We need the lower half of the closed hoop that a 75 kg cargo drone stands on. Take x across and s up the hoop's plane, from the middle between the feet; the plane leans inward by 30 degrees.
- The upper half meets it at s = 350, x = ±360, as 25 mm tube leaning inward by 23.5 degrees.
- Rubber pads, 70 mm long with a 25 mm bore, sit at s = 0, x = ±320.
- Rail clamps of 25 mm bore hold each leg around s = 197, and strut clamps sit just above them.
- Two more strut clamps, 18 mm wide, sit at s = 122, x = ±60, on a level stretch. Each strut pulls up and outward with 1.1 kN.

A hard landing puts 920 N on one pad. Stones and wet grass are normal. Forty a year.

Every neighbour asks for a 25 mm round, so one continuous tube serves them all. It is 6061, which bends and welds, with a 6 mm wall, draw-bent from one length.

All six bends share a 100 mm radius, so the bender needs one die. Between the bends the feet keep 78 mm of straight tube for the 70 mm pads. The middle rises at 45 degrees and keeps 153 mm straight for the two strut clamps.

The landing load is worst in the big bend, about 150 mm from the pad: 920 N × 0.150 m = 138 N m. On a section of 1422 mm³ that is 97 MPa, below the 240 MPa yield. The struts' pull on the raised middle sets the wall, and is still to be tested. About 0.91 kN of each pull acts across the tube, 366 mm in from the leg's rail clamp: 910 N × 0.366 m = 333 N m. Even with rigid clamps the middle takes about 60% of that, 200 N m, which on the 770 mm³ of a 2 mm wall would make 260 MPa, 20 MPa over the yield. Real clamps give a little, and the middle then takes more than 200 N m, at most the whole 333 N m. With the 6 mm wall even that makes 234 MPa, just below the yield; a 5 mm wall would reach 249 MPa. The bow weighs 1.57 kg, 0.92 kg more than with a 2 mm wall.

The ends are cut square for a butt weld to the upper half, and bored to 21 mm to match its 2 mm wall. The bores are 30 mm deep, so that their steps lie beyond the metal that the weld softens. Powder coating follows welding.

The part in build123d (millimetres):

```python
"""Foot bow."""

import math
from build123d import *

TUBE_D, HOOP_WALL, BEND_R = 25, 2, 100
BOW_WALL, END_BORE_L = 6, 30  # thick for the struts' pull; the ends are bored to the arch's HOOP_WALL
LEG_SPLAY = 23.5
FOOT_OUT, FOOT_IN = 512, 240  # corners of a foot's centre line
HUMP_S = 122  # the raised middle, reached at 45 degrees
SEAM_S = 350  # butt welds between bow and arch


def tan(a):
    return math.tan(math.radians(a))


def leg_x(s):
    return FOOT_OUT - s * tan(LEG_SPLAY)


BOW_PATH = [(side * x, s) for side in (-1, 1) for x, s in
            [(leg_x(SEAM_S), SEAM_S), (FOOT_OUT, 0), (FOOT_IN, 0), (FOOT_IN - HUMP_S, HUMP_S)][::-side]]
path = BOW_PATH

with BuildPart() as part:
    with BuildLine() as line:
        FilletPolyline(*path, radius=BEND_R)
    with BuildSketch(Plane(path[0], z_dir=Vector(path[1]) - Vector(path[0]))) as section:
        Circle(TUBE_D / 2)
        Circle(TUBE_D / 2 - BOW_WALL, mode=Mode.SUBTRACT)
    sweep(section.sketch, line.wire())
    for end, corner in ((path[0], path[1]), (path[-1], path[-2])):
        with BuildSketch(Plane(end, z_dir=Vector(corner) - Vector(end))) as bore:
            Circle(TUBE_D / 2 - HOOP_WALL)
        extrude(bore.sketch, END_BORE_L, mode=Mode.SUBTRACT)

result = part.part
```
